Two of these brace the front of a battery drawer against its floor, one near each end. One also stops the battery from sliding endwise.

In the bracket's plane, y runs toward the drawer's front and z up from the ground. The floor's top is at z = 187; it is 3 mm thick and has a slot 24.2 x 3.2 mm centred at y = 20. The front is 3 mm thick and leans inward by 6°: its inner face passes through y = 102.3 at z = 187 and y = 96.1 at z = 246. It has an upright slot, also 24.2 x 3.2 mm, centred 38 mm above the floor.

The battery's end, 76 mm wide and centred on y = 0, starts 1 mm above the floor. Its edges are rounded by 3 mm, so it bears flat on the bracket from 4 mm above the floor; the battery weighs 1.95 kg. Hands load the front with 50 N, shared by both brackets. The wall opening that the drawer slides through ends at z = 258. Leads turn at the battery's rear end, so keep the bracket low there. 60 a year.

Each bracket carries 25 N from the front into the floor, so it wants height at the front and little elsewhere. I cut it as a flat L with a sloping inner edge from 3 mm plywood, which fits both slots, and varnish it. A laser makes it in one pass.

The upright edge leans 6° with the front and is 59 mm high. It is 10 mm wide at the top and grows to about 46 mm near the floor. There the bending is 25 N x 28 mm = 700 N·mm, under 1 MPa.

The foot runs on to y = -10 as a bar 10 mm high. That puts some 45 mm of it across the flat of the battery's end, with 6 mm of contact height, and leaves the space above free for the leads.

One tenon drops into the floor and one goes into the front, each 24 mm long and 3 mm deep. They set the drawer's angle, so it can be glued without a jig.

The part in build123d (millimetres):

```python
"""Tray cheek: the bracket, drawn flat. The sketch's x is the text's y, toward the drawer's front, and its y is the text's z, up from the ground."""

import math
from build123d import *

def sin(degrees):
    return math.sin(math.radians(degrees))


def cos(degrees):
    return math.cos(math.radians(degrees))


def tan(degrees):
    return math.tan(math.radians(degrees))


SIDE = 122
LEAN = 6
WALL = Plane((0, -SIDE, 0), x_dir=(1, 0, 0), z_dir=(0, -cos(LEAN), sin(LEAN)))  # the inner face of the drawer's front, mirrored to -y: y up along it, z out of it
PLY = 3
TENON = 24
TRAY_Z = 184
CHEEK_Y = (-10, 55)
CHEEK_H = 10
CHEEK_TOP = 246
CHEEK_TENON_Y = 20
CHEEK_TENON_V = 226


def wall_y(z, depth=0):
    """How far out the front's inner face lies at that height, or a face so deep behind it."""
    return SIDE - z * tan(LEAN) - depth / cos(LEAN)


def across_wall(side, v, depth):
    """The place so far up the slope of the front's inner face (side 1) or of its mirror image (-1), from the ground, and so deep behind it; y runs up the slope."""
    seat = WALL.from_local_coords((0, v, -depth))
    return Location((-side * seat.Y, seat.Z), side * LEAN)


floor, (tip, knee) = TRAY_Z + PLY, CHEEK_Y
with BuildPart() as part:
    with BuildSketch():
        Polygon((tip, floor), (wall_y(floor), floor), (wall_y(CHEEK_TOP), CHEEK_TOP), (wall_y(CHEEK_TOP) - CHEEK_H, CHEEK_TOP), (knee, floor + CHEEK_H), (tip, floor + CHEEK_H), align=None)
        with Locations((CHEEK_TENON_Y, floor)):
            Rectangle(TENON, 2 * PLY)
        with Locations(across_wall(1, CHEEK_TENON_V, 0)):
            Rectangle(2 * PLY, TENON)
    extrude(amount=PLY)

result = part.part
```
